The nose camera of a toy drone tilts from level to straight down in a two-piece head, and this is its front half. The datum is the middle of the tilt axis: x left, y aft, z up. The rear half meets it on the plane y = 0 and is screwed on from behind, with 1.4 x 4 tapping screws whose heads seat at y = 1.8, at (-5.1, 5.4) and (0, -10.7), x and z. The head turns in two bearings, 4.75 across, in walls at x = ±17.6 to ±18.7. Beyond each wall, at x = ±18.9 to ±20.9, a sponge presses on the trunnion from above and brakes the head. A hooked 0.8 mm wire drives it from the left, 5.5 above the axis, with up to 10 N. The camera is a block 8.5 square with its front at y = -7.6, and a lens 5 across and 2.6 long, centred at x = 1.7, z = 5.4. A face plate, 17 x 12.6 x 1.1 with a 10 x 9 window round the lens, covers the front. A clear pane, 9.9 x 8.9 x 1, fills the window and is glued to this half by its edge. The ground is 17.5 below the axis, a bridge 19 above it and the frame's front wall 15.9 behind it. Production is 200,000 a year.

With the joint on the tilt axis, each half carries half of both trunnions and half of the wire's hole. The hooked wire can then be laid in and is trapped when the head closes, and no side core is needed for either. The trunnions are 4.6 mm across and the hole 0.85 mm.

The half is an ABS shell with 1.1 mm walls. Four ribs locate the camera with 0.05 to 0.1 mm to spare on each side. A recess takes the face plate, which stands 0.3 mm proud, and behind its window a hood narrows to the lens in seven steps.

Two 3.2 mm bosses receive the screws. They end in 3.1 mm stubs that stand 0.7 mm out of the joint and register the rear half, so the half trunnions line up. Seven small ribs run along the top of the head.

The part in CadQuery (millimetres):

```python
"""Gimbal front."""

import math
import cadquery as cq

WALL = 1.1
DRAFT = 0.8
DOWEL_D = 3.1
DOWEL_H = 0.7
PILOT = 1.1
BOSS = 3.2
TRUNNION_D = 4.6
TRUNNION_X = 21
HEAD_Z, HEAD_W, HEAD_H, HEAD_Y = 5.4, 21.4, 17, (-12, 6.5)
FACE_W = 17
FACE_H = 12.6
FACE_T = 1.1
WINDOW_W = 10
WINDOW_H = 9
LENS_X = 1.7
WHEEL_R, WHEEL_X = 7.5, (12.8, 17.3)
ROLL_D, ROLL_Z, YOKE_Z, YOKE_T = 10.4, -14.7, (-13.9, -10.1), 9.6
HOOD_STEPS = 7
HEAD_RIBS, HEAD_RIB_PITCH = 7, 1.7
GIMBAL_SCREWS = [(-5.1, HEAD_Z), (0, -10.7)]
CAMERA_Y, CAMERA_W = -7.6, 8.5  # front and side of the sensor block
CRANK = 5.5
ROD_D = 0.8
ROD_PLAY = 0.05
TOP, SIDE, FRONT = (cq.Plane.named(name) for name in ("XY", "YZ", "XZ"))  # FRONT's heights run toward the nose


def lean(height, draft=DRAFT):
    return abs(height) * math.tan(math.radians(draft))


def rect(x0, x1, y0, y1, r=0):
    return [(x0, y0, r), (x1, y0, r), (x1, y1, r), (x0, y1, r)]


def centred(x, y, w, h, r=0):
    return rect(x - w / 2, x + w / 2, y - h / 2, y + h / 2, r)


def across(half):
    """A whole outline from its +x half."""
    return half + [(-p[0], *p[1:]) for p in reversed(half)]


def corners(points, grow):
    """The counterclockwise polygon (x, y, corner radius) moved out by grow; each corner is a point, or the three points of its arc."""
    spots = [cq.Vector(p[0], p[1]) for p in points]
    found = []
    for k, spot in enumerate(spots):
        a = (spot - spots[k - 1]).normalized()
        b = (spots[(k + 1) % len(spots)] - spot).normalized()
        na, nb = cq.Vector(a.y, -a.x), cq.Vector(b.y, -b.x)
        mitre = (na + nb) * (1 / (1 + na.dot(nb)))
        r = points[k][2] if len(points[k]) > 2 else 0
        if r:
            centre = spot - mitre * r
            found.append([centre + n * (r + grow) for n in (na, mitre.normalized(), nb)])
        else:
            found.append([spot + mitre * grow])
    return found


def prism(outline, *levels):
    """An extrusion over FRONT whose outline stands out by grow at each (height, grow): drafts and chamfers, in true planes and cones."""
    rings = [[[cq.Vector(p.x, -height, p.y) for p in corner] for corner in corners(outline, grow)]
             for height, grow in levels]
    faces = []
    for ring in (rings[0], rings[-1]):
        edges = []
        for k, corner in enumerate(ring):
            edges.append(cq.Edge.makeLine(ring[k - 1][-1], corner[0]))
            if len(corner) == 3:
                edges.append(cq.Edge.makeThreePointArc(*corner))
        faces.append(cq.Face.makeFromWires(cq.Wire.assembleEdges(edges)))
    for low, high in zip(rings, rings[1:]):
        for k, (a, b) in enumerate(zip(low, high)):
            side = cq.Wire.makePolygon([low[k - 1][-1], a[0], b[0], high[k - 1][-1]], close=True)
            faces.append(cq.Face.makeFromWires(side))
            if len(a) == 3:
                c0, c1 = (cq.Edge.makeThreePointArc(*arc).arcCenter() for arc in (a, b))
                angle = math.degrees((a[0] - c0).getAngle(a[2] - c0))
                section = cq.Wire.makePolygon([c0, a[0], b[0], c1], close=True)
                wedge = cq.Solid.revolve(section, [], angle, c0, c0 - cq.Vector(0, 1, 0))
                faces += [f for f in wedge.Faces() if f.geomType() != "PLANE"]
    return cq.Workplane(obj=cq.Solid.makeSolid(cq.Shell.makeShell(faces)))


def drafted(outline, base, tip, draft=DRAFT):
    """A rib, pad or pocket: its size holds at base, and it narrows toward tip."""
    return prism(outline, (base, 0), (tip, -lean(tip - base, draft)))


def straight(x, z, w, h, r, start, end):
    """A rounded block without draft, between two heights over FRONT."""
    return cq.Workplane("XZ", origin=(x, -start, z)).rect(w, h).extrude(end - start).edges("|Y").fillet(r)


def turned(profile, x=0, y=0, on=TOP):
    """A revolve of (radius, height) about the normal of a plane at x, y."""
    plane = cq.Plane(on.toWorldCoords((x, y, 0)), on.xDir, on.yDir * -1)
    return cq.Workplane(plane).polyline(profile).close().revolve(360, (0, 0, 0), (0, 1, 0))


def peg(x, y, d, base, tip, draft=DRAFT, on=TOP):
    """A boss, pin or hole: d across at base, narrowing toward tip."""
    return turned([(0, base), (d / 2, base), (d / 2 - lean(tip - base, draft), tip), (0, tip)], x, y, on)


def seat(x, y, d, mouth, floor, on=TOP):
    """A round seat or pilot hole without draft, with a lead-in at its mouth."""
    lead = math.copysign(min(0.3, d / 8), floor - mouth)
    return turned([(0, mouth - lead), (d / 2 + abs(lead), mouth - lead), (d / 2 + abs(lead), mouth), (d / 2, mouth + lead), (d / 2, floor), (0, floor)], x, y, on)


def dowel(x, y, seam, tip, d=DOWEL_D, on=TOP):
    """The end of a screw boss, which stands out of the seam and locates the other half."""
    back = math.copysign(0.25, seam - tip)
    return turned([(0, seam), (d / 2, seam), (d / 2, tip + back), (d / 2 - 0.25, tip), (0, tip)], x, y, on)


HEAD = centred(0, HEAD_Z, HEAD_W, HEAD_H, 4.4)
YOKE = across([(14.9, YOKE_Z[0], 0.8), (15.4, -6), (15.4, -2), (12.65, -2), (12.3, -6.9), (9.3, YOKE_Z[1])])


def two_ways(outline, depth, grow=0.0, edge=0.0):
    """Drafted both ways from the gimbal's seam, with a chamfer at each end."""
    half = [(depth - edge, grow - lean(depth - edge, 1))] + [(depth, grow - lean(depth, 1) - edge)] * bool(edge)
    return prism(outline, *[(-h, g) for h, g in half[::-1]], (0, grow), *half)


def head(inset):
    front, back = -HEAD_Y[0] - inset, inset - HEAD_Y[1]
    return prism(HEAD, (back, -1.9 - 0.6 * inset), (back + 2, -inset - 0.1), (0, -inset), (6, -inset - 0.15), (front - 0.5, -inset - 1.1), (front, -inset - 1.5))


def wheel(inset):
    """The round mock motor at each end of the tilt axis."""
    x0, x1, r = WHEEL_X[0] + inset, WHEEL_X[1] - inset, WHEEL_R - inset
    groove = [(r, 15.1), (r - 0.3, 15.15), (r - 0.3, 15.55), (r, 15.6)] * (not inset)
    return turned([(0, x0), (1, x0), (r - 0.3, x0 + 0.12), (r, x0 + 0.4), *groove, (r, x1 - 0.4), (r - 0.3, x1 - 0.12), (1, x1), (0, x1)], on=SIDE)


def roll_motor(inset):
    r, z0 = ROLL_D / 2 - inset, ROLL_Z + inset
    return turned([(0, z0), (1, z0), (r - 0.3, z0 + 0.12), (r, z0 + 0.4), (r, -6.9 - inset), (r - 0.7, -6.8 - inset), *[(r - 0.7, -6.4), (r - 0.4, -6.3)] * (not inset), (r - 0.4 - 0.3 * bool(inset), -1), (0, -1)])


def gimbal_room(inset):
    low, high = YOKE_Z[0] + 1.15, YOKE_Z[1] - 1.15
    web = [(-11.8, -7.9), (-9.4, low + 0.65), (-3, low + 0.65), (-3, 0), (-11.8, 0)]
    yoke = [(3, low), (13.7, low), (13.9, -9.4), (12.2, -8.8), (9.8, high), (3, high)]
    return (
        head(inset)
        .union(roll_motor(inset))
        .union(wheel(inset).mirror("YZ", union=True))
        .union(two_ways(web, 3.9 - inset, WALL - inset))
        .union(two_ways(yoke, 4.5 - inset, WALL - inset))
    )


def rod_eye():
    """The crank: a hole for the tilt rod in the left wheel"""
    return peg(0, CRANK, ROD_D + ROD_PLAY, WHEEL_X[0] - 0.5, WHEEL_X[0] + 1.6, 0, on=SIDE)


def gimbal():
    """Camera head, mock roll motor, yoke and trunnions as one hollow body."""
    trunnion = peg(0, 0, TRUNNION_D, WHEEL_X[1] - 0.5, TRUNNION_X, 0, on=SIDE)
    return (
        head(0)
        .union(roll_motor(0))
        .union(two_ways(YOKE, YOKE_T / 2, edge=0.4))
        .union(two_ways(rect(-13.4, -3, YOKE_Z[1] - 0.8, 4.2), 3.9))
        .union(wheel(0).union(trunnion).mirror("YZ", union=True))
        .cut(gimbal_room(WALL))
        .cut(rod_eye())
    )


floor, rib = -HEAD_Y[0] - FACE_T + 0.3, CAMERA_W / 2 + 0.7
ahead = cq.Workplane("XY").box(60, 30, 60).translate((0, -15, 0))
front = gimbal().intersect(ahead)

# small ribs along the top
for k in range(HEAD_RIBS):
    x = HEAD_RIB_PITCH * (k - (HEAD_RIBS - 1) / 2)
    front = front.union(drafted(centred(x, HEAD_Z + HEAD_H / 2 - 0.5, 1.05, 1.6, 0.3), 0, 8.2))

# Backing of the face and the hood, pocket of the camera, bosses
front = front.union(straight(0, HEAD_Z, HEAD_W - 3.6, HEAD_H - 3.6, 4.4 - 1.8, 11.2, floor - 1.2))
front = front.union(straight(LENS_X, HEAD_Z, WINDOW_W + 1.6, WINDOW_H + 1.8, 1.4, 11, -CAMERA_Y))
for dx, dz, w, h in ((rib, 0, 1.3, 4), (-rib, 0, 1.3, 4), (0, rib, 4, 1.3), (0, -rib, 4, 1.3)):
    front = front.union(drafted(centred(LENS_X + dx, HEAD_Z + dz, w, h), -CAMERA_Y + 0.5, 2, 0.6))
for (x, z), end in zip(GIMBAL_SCREWS, (11, 4.6)):
    front = front.union(peg(x, z, BOSS, 0, end, -0.6, on=FRONT)).union(dowel(x, z, 0, -DOWEL_H, on=FRONT))

front = front.cut(straight(0, HEAD_Z, FACE_W + 0.15, FACE_H + 0.15, 2.8, 13, floor))
# The stepped hood behind the face's window
for k in range(HOOD_STEPS):
    front = front.cut(straight(LENS_X, HEAD_Z, WINDOW_W - 0.8 - 0.45 * k, WINDOW_H - 0.8 - 0.35 * k, 1.2, 13, floor - 0.34 * (k + 1)))
front = front.cut(peg(LENS_X, HEAD_Z, 5.2, 12, 5, 0, on=FRONT))
for x, z in GIMBAL_SCREWS:
    front = front.cut(seat(x, z, PILOT, -DOWEL_H, 3, on=FRONT))

result = front
```
